Between each leg of a mower's caster fork and the wheel bearing beside it there is a gap of 9 mm, which this spacer fills. An M8 bolt passes through it and clamps the stack with about 5 kN; from the leg's face, the datum, the bearing's inner ring begins at 9 mm and is 12.5 mm across, while the rubber seal just outside that ring turns with the wheel and must not be touched. Four go in each machine, 1,600 a year, and they sit in wet grass.

The spacer must press on the inner ring alone. That sets its outside at 12 mm, just under the ring's 12.5 mm, so it stays clear of the turning seal. The bore is 8.2 mm, an easy fit on the bolt, and the length is the gap's 9 mm.

What is left has to carry the clamp. With 0.3 mm chamfers the end face runs from 8.8 to 11.4 mm, or 41 mm². 5,000 / 41 = 122 MPa is about half of what stainless 303 stands before it yields. A plastic spacer would creep under that, and the bolt would go slack.

303 turns freely and doesn't rust in the grass. The piece is drilled, chamfered and parted off from 12 mm bar, whose drawn surface stays as its outside.

The model, in CadQuery:

```python
"""Caster collar."""

import cadquery as cq

CASTER_W = 44
FORK_IN = CASTER_W + 18

bore, d, length, edge = 8.2, 12, (FORK_IN - CASTER_W) / 2, 0.3

result = (
    cq.Workplane("XY")
    .circle(d / 2)
    .circle(bore / 2)
    .extrude(length)
    .faces("<Z or >Z")
    .edges()
    .chamfer(edge)
)
```
